On a robot tool changer, an inductive sensor checks that a tool is present by looking at the top of one locking boss. The boss has a key socket there, so the sensor needs something to read.

- Datum: the boss's top face, depths downwards.
- The boss offers a recess of 20 mm H6, 5 mm deep. Below it a 14 mm hexagon socket goes down to 13 mm. Its 14.5 mm pilot hole runs on to 15 mm and ends in a drill cone, whose tip lies 19.4 mm down.
- The sensor is set for a flat floor 10 mm across at a depth of 3.5 mm, widening to 19 mm at the top. A small hole in the floor doesn't disturb it.
- Nothing may stand above the boss.
- It carries no load but must not shake loose.
- Service staff must be able to take it out from above to reach the socket.
- One per changer, 200 a year.

An inductive sensor wants steel, and there is no load, so free-cutting 11SMnPb30 is enough. The part is turned from bar, dished in a second chucking and blackened.

A press fit holds it without any screw head in the sensor's view. The rim is ground to 20.03 mm for the 20 mm recess, and tapers at its lower end so that it starts straight. It stops on the recess floor, flush with the boss.

The dish follows the sensor's setting: 10 mm across at 3.5 mm deep, 19 mm at the rim. That would leave only 1.5 mm of steel above the recess floor, too little for a thread. A 13 mm stem therefore reaches down into the 14 mm hexagon, to 9 mm in all, and gives an M4 thread 5.5 mm of length. A long screw turned into it, M4 x 25, pushes on the drill cone below the socket, about 18 mm down, and jacks the target out.

CAD program (build123d, mm):

```python
"""Sensor target. Dished plug, z = 0 on its rim. A screw in its thread jacks it out."""

from build123d import *

RECESS_D = 20
RECESS_DEPTH = 5
DISH_D, DISH_DEPTH, TARGET_THREAD = 10, 3.5, 4
TARGET_D, TARGET_STEM, TARGET_H = RECESS_D + 0.03, 13, 9  # a light press, ground h6 in an H6 recess, which an M4 screw jacks out
TARGET_OUTSIDE = [(TARGET_D / 2, 0), (TARGET_D / 2, 1 - RECESS_DEPTH), (TARGET_D / 2 - 0.6, -RECESS_DEPTH),
                  (TARGET_STEM / 2, -RECESS_DEPTH, 0.5), (TARGET_STEM / 2, 0.5 - TARGET_H), (TARGET_STEM / 2 - 0.5, -TARGET_H)]
TARGET_DISH = [(RECESS_D / 2 - 0.5, 0), (DISH_D / 2, -DISH_DEPTH), (TARGET_THREAD / 2, -DISH_DEPTH)]


def outline(points, plane=Plane.XY):
    """A polygon whose corners are rounded where they carry a third number."""
    with BuildSketch(plane) as sketch:
        with BuildLine():
            Polyline(*[p[:2] for p in points], close=True)
        make_face()
        for x, y, radius in (p for p in points if len(p) == 3):
            fillet(sketch.vertices().sort_by_distance((x, y, 0))[0], radius)
    return sketch.sketch


def section(points):
    return outline(points, Plane.XZ)


with BuildPart() as target:
    revolve(section(TARGET_OUTSIDE + [(TARGET_THREAD / 2, -TARGET_H)] + TARGET_DISH[::-1]), Axis.Z)

result = target.part
```
